The bowl for 120 g of dry treats in a lift-off dispenser, 50,000 a year. Owners wipe it out by hand. Datum: floor under the robot's axle; x to the tail, z up.

- Rotor: Ø72.4 at x=59, z=51.5–63.8; carries treats to a chute, 21.8 square, at x=34, below z=49.
- Feed motor: top face z=49, shaft Ø4 at x=59, O-ring 4x1.5.
- Optical counter: looks up in infrared at (59,25).
- Base: sockets at (59,-31,41), (84,19,41), (35,20,41), (58,±65,72.5).
- Outer wall: shelf at z=88, opening radius 76.3, mouth radius 79 about x=53.5; hollow front, radius 131.8 about x=-113.2. The hopper keeps this wall down against 10 N.
- Lid: its seal needs a mouth of radius 68.2 about x=59, with a hollow front of radius 134.5 about x=-113.2; its two snap arms, 8 wide, pass at radius 76 about x=53.5, 74.5° either side of the tail.
- Hood: sockets Ø3.6 at (30,±38), z=80.4–90.8.
- Wheel arches below: radius 44.5 about x=1.2, z=36.8.

Treats touch this piece every day, so it is one closed bowl without screws or seams inside. Copolyester suits food, is tough, and can be tinted so that infrared still passes. Walls are 2.2 mm, and the corner round the floor has a radius of 0.9 mm for wiping.

A funnel sloping at 35° leads into a drum of radius 36.8 mm, 0.6 mm clear of the rotor. The funnel is cut away over the wheel arches, 0.6 mm from them.

Round the shaft stands a collar 4 mm high, with the O-ring seated beneath it, so crumbs don't reach the motor. The outlet is 19.5 mm square, and a lip below it enters the chute. Over the counter the floor is thinned to 1 mm.

A flange lies on the wall's shelf. Five screws from below, in bosses outside the bowl, pull it down and trap the wall. The bosses are 5.5 mm across to resist splitting. Two pins carry the hood, and notches in the flange pass the lid's arms. The pins end at z=90.8, inside the bowl: raised with the flange they would be 33 mm long and 3.4 mm thick, and a wiping hand could snap them.

The flange lies at z=103 so that the bowl holds 120 g. The hood and its brush keep loose treats behind x=48, and the rotor fills the drum. On a shelf at z=88 that would leave about 135 ml up to the lid's foot at z=86: 61 g at 0.45 g/ml, or 83 g if heaped up into the hollow lid (185 ml). The 15 mm more add 95 cm² x 1.5 cm, or 142 ml, and 277 ml up to the lid's foot at z=101 hold 125 g.

The neighbours must follow, for this bowl doesn't fit a wall with its shelf at z=88. The wall's designer is asked for shelf, rim and the lid's slots 15 mm higher, and for an outside that leans in by 0.6° above z=88 in place of 2.8°, or the rim would thin from 1.5 mm to 0.8. The hood's designer is asked for a roof 15 mm higher, over the same sockets and brush. The lid keeps its shape and sits 15 mm higher.

The model, in build123d:

```python
"""Hopper. One closed bowl that is wiped out once hood and rotor are lifted off. Tinted to pass infrared: the optical counter looks through a thin patch of its floor.."""

import math
from functools import cache
from build123d import *

WALL = 1.8
THIN = 1.6
DRAFT = 0.6
SCREW_D = 2.2
PILOT_D = 1.7
PILOT_L = 6
LONG_PILOT = 8.3
FOOD_PILOT_D, FOOD_BOSS_D = 1.85, 5.5  # the wider pilots and bosses of the hopper
CORNER_R = 0.9
GATE_ROOM = 0.55
DECK_Z = 45.3
DRUM_X = 53.5
DRUM_R = 84
RIDGE_AT, RIDGE_R, RIDGE_SLOPE, RIDGE_BLEND = (1.2, 36.8), 44.5, 43.5, 4
FRONT_X = 16.8
FRONT_R = 130
MODULE_GAP = 0.4
HOPPER_T = 2.2
MOUTH_R, SHELF_Z, SHELF_R = 78.9, 103, 76.3  # the shelf's height gives the bowl room for 120 g
LATCH_WAY = 74.5
LATCH_W = 8
BOWL_R = 68.2
BOWL_INSET = WALL + 0.5 + HOPPER_T
CUP_X = 59
CHAMBER_R, CHAMBER_Z, FUNNEL_Z, FUNNEL_SLOPE = 36.8, 49, 64.2, 35
COLLAR_D = 9
COLLAR_H = 4
O_RING_SEAT = (6.4, 1.9)
POCKET_R = 25
OUTLET_X = CUP_X - POCKET_R
OUTLET_W = 19.5
CUP_SCREWS, HOOK_SCREW = [(59, -31, 41), (84, 19, 41), (35, 20, 41)], (58, 65, 72.5)  # x, y and the height at which base and hopper meet
GATE_AT = (CUP_X, POCKET_R)
HOOD_PIN = (30, 38)
HOOD_PIN_D = 3.4
HOOD_PIN_Z = (72.9, 90.8)  # from inside the bowl's wall up to the ends of the hood's sockets
FEED_SHAFT_D = 4


def tan(degrees):
    return math.tan(math.radians(degrees))


def both(*points):
    """Each point and its twin on the other side."""
    return [(p[0], side * p[1], *p[2:]) for p in points for side in (-1, 1)]


def box(x0, x1, y0, y1, z0, z1):
    return Solid.make_box(x1 - x0, y1 - y0, z1 - z0, Plane((x0, y0, z0)))


def rod(d, z0, z1):
    return Solid.make_cylinder(d / 2, z1 - z0, Plane((0, 0, z0)))


def turned(*profile):
    """An (r, z) profile turned about z; a third figure is that corner's radius."""
    face = Face(Wire.make_polygon([(r, 0, z) for r, z, *_ in profile]))
    for r, z, radius in (p for p in profile if len(p) == 3):
        face = face.fillet_2d(radius, [face.vertices().sort_by_distance((r, 0, z))[0]])
    return Solid.revolve(face, 360, Axis.Z)


def post(d, root, tip, draft=DRAFT):
    """A drafted boss or core pin, d across at its tip."""
    return turned((0, root), (d / 2 + abs(tip - root) * tan(draft), root), (d / 2, tip), (0, tip))


def pilot(mouth, way, depth=PILOT_L, d=PILOT_D):
    """A hole with a lead-in, running up (1) or down (-1) from its mouth; a screw's pilot is drafted, a seat is not."""
    taper = tan(0.7) if d < SCREW_D else 0
    return turned((0, mouth), (d / 2 + 0.3, mouth), (d / 2 + 2.5 * taper, mouth + way * 0.4), (d / 2 - (depth - 2.9) * taper, mouth + way * depth), (0, mouth + way * depth))


def drafted(face, root, tip, draft=DRAFT):
    """A face on XY, extruded from root to tip and narrowing on the way."""
    face = face if face.normal_at().Z > 0 else -face
    solid = Solid.extrude_taper(face, (0, 0, abs(tip - root)), draft) if draft else Solid.extrude(face, (0, 0, abs(tip - root)))
    return Pos(0, 0, root) * (solid if tip > root else solid.mirror(Plane.XY))


def outline(points, r=0):
    face = Face(Wire.make_polygon(points))
    return face.fillet_2d(r, face.vertices()) if r else face


def rounded(x0, x1, y0, y1, r=0):
    return outline([(x0, y0), (x1, y0), (x1, y1), (x0, y1)], r)


def block(x0, x1, y0, y1, root, tip, r=0, draft=DRAFT):
    """A drafted rib, pad or pocket with these sizes at its tip."""
    grow = abs(tip - root) * tan(draft)
    return drafted(rounded(x0 - grow, x1 + grow, y0 - grow, y1 + grow, r and r + grow), root, tip, draft)


def square(w, root, tip, r=4):
    return block(-w / 2, w / 2, -w / 2, w / 2, root, tip, r)


def edges_at(shape, z):
    """The level edges at a height."""
    return shape.edges().filter_by(lambda e: all(abs((e @ t).Z - z) < 0.001 for t in (0, 0.3, 0.6)))


def edges_between(solid, one, other):
    """The edges that lie on the skins of two solids."""
    skins = one.shell(), other.shell()
    return solid.edges().filter_by(lambda e: all(skin.distance_to(e @ t) < 0.01 for skin in skins for t in (0.2, 0.7)))


def blend(solid, one, other, r=CORNER_R):
    """A solid with the edges rounded in which the skins of two others meet."""
    return solid.solid().fillet(r, edges_between(solid, one, other))


@cache
def ridge(inset):
    """All that lies under the side line of the white body: visor edge, wheel arch and deck."""
    touch = Vector(RIDGE_AT) + Vector(0, RIDGE_R - inset).rotate(Axis.Z, RIDGE_SLOPE)
    start = touch + Vector(-60, 0).rotate(Axis.Z, RIDGE_SLOPE)
    with BuildPart() as part:
        with BuildSketch(Plane.XZ) as side:
            with Locations(RIDGE_AT):
                Circle(RIDGE_R - inset)
            Polygon(start, (start.X, -30), (200, -30), (200, DECK_Z - inset), (0, DECK_Z - inset), touch, align=None)
            fillet([v for v in side.vertices() if abs(v.Y - DECK_Z + inset) < 0.01 and v.X < DRUM_X], RIDGE_BLEND + inset)
        extrude(amount=130, both=True)
    return part.solid()


def module_form(r, inset, root, tip, x=DRUM_X):
    """The module's round plan with its hollow front: radius r at the root, drafted toward the tip."""
    lean = abs(tip - root) * tan(DRAFT)
    with BuildPart() as part:
        add(Pos(x, 0) * Rot(0, 0, 180) * post(2 * (r - lean), root, tip))
        add(Pos(FRONT_X - FRONT_R, 0) * Rot(0, 0, 180) * post(2 * (FRONT_R + inset), tip, root), mode=Mode.SUBTRACT)
    return part.solid()


def gate_flat(r, z):
    """At the tail, the flat that keeps a gate's vestige clear of the module's wall, whose inner radius is r at the height z."""
    return Plane((DRUM_X + r - GATE_ROOM, 0, z), z_dir=(-1, 0, -tan(DRAFT)))


def hopper_form(inset, top):
    """The food chamber: a drum for the rotor under a funnel that rides over the wheel arches."""
    wall, outside = HOPPER_T - inset, inset == 0
    r, z = CHAMBER_R + wall, FUNNEL_Z - wall * tan(45 - FUNNEL_SLOPE / 2)
    chamber, arches = Pos(CUP_X, 0) * post(2 * r, SHELF_Z - 2, CHAMBER_Z + inset), ridge(-MODULE_GAP - 0.2 - inset)
    with BuildPart() as part:
        add([Pos(CUP_X, 0) * turned((0, z), (r, z), (r + 60, z + 60 * tan(FUNNEL_SLOPE)), (r + 60, 110), (0, 110)), chamber])
        if outside:
            fillet(part.edges().filter_by(lambda e: e.is_closed and abs(e.center().Z - z) < 0.5), wall / 2)
        add(module_form(BOWL_R + wall, BOWL_INSET - wall, top, CHAMBER_Z - 1, CUP_X), mode=Mode.INTERSECT)
        hump = (arches & box(-30, 60, -90, 90, FUNNEL_Z - 6, 90)) - chamber
        add(blend(hump, arches, chamber, wall / 2) if outside else hump, mode=Mode.SUBTRACT)
    return part.solid()


def module_screws():
    """Three screws hold the hopper's drum down on the base; one more at each side takes the pull of the hooks that lock the dispenser to the robot."""
    return [*CUP_SCREWS, *both(HOOK_SCREW)]


floor, flange, bowl, (seat_d, seat_h) = CHAMBER_Z + HOPPER_T, SHELF_Z + THIN, BOWL_R + HOPPER_T, O_RING_SEAT
with BuildPart() as room:
    add(hopper_form(HOPPER_T, flange))
    add(Pos(CUP_X, 0) * post(COLLAR_D, CHAMBER_Z, floor + COLLAR_H, 1), mode=Mode.SUBTRACT)
    fillet(edges_at(room.part, floor), CORNER_R)
with BuildPart() as part:
    add([hopper_form(0, SHELF_Z), module_form(MOUTH_R - 0.25, WALL + 0.35, SHELF_Z, flange), *(Pos(x, y) * post(FOOD_BOSS_D, z + 15, z) for x, y, z in module_screws()),
         Pos(OUTLET_X, 0) * square(OUTLET_W + 2, CHAMBER_Z, CHAMBER_Z - 1.5, 5)])  # a drip lip that enters the chute
    add(Pos(CUP_X, 0) * turned((bowl - 1, SHELF_Z - 2), (bowl - 0.02, SHELF_Z - 2), (bowl, SHELF_Z, CORNER_R), (bowl + 1.5, SHELF_Z), (bowl + 1.5, SHELF_Z + 1), (bowl - 1, SHELF_Z + 1))
        & module_form(MOUTH_R, WALL + 0.6, SHELF_Z + 2, SHELF_Z - 3))
    split(bisect_by=gate_flat(MOUTH_R, SHELF_Z))
    add([room.solid(), *(Pos(x, y) * pilot(z, 1, LONG_PILOT, FOOD_PILOT_D) for x, y, z in module_screws())], mode=Mode.SUBTRACT)
    with Locations(*both(HOOD_PIN)):
        add(post(HOOD_PIN_D, *HOOD_PIN_Z))
    add([Pos(OUTLET_X, 0) * square(OUTLET_W, CHAMBER_Z - 2, floor), Pos(*GATE_AT) * post(8, CHAMBER_Z - 1, floor - 1),
         Pos(CUP_X, 0) * rod(FEED_SHAFT_D + 0.4, CHAMBER_Z, floor + COLLAR_H), Pos(CUP_X, 0) * pilot(CHAMBER_Z, 1, seat_h, seat_d),
         *(Pos(DRUM_X, 0) * Rot(0, 0, side * LATCH_WAY) * block(SHELF_R - 2.3, DRUM_R, -LATCH_W / 2 - 2, LATCH_W / 2 + 2, flange + 1, SHELF_Z - 1, 1) for side in (-1, 1))], mode=Mode.SUBTRACT)

result = part.part
```
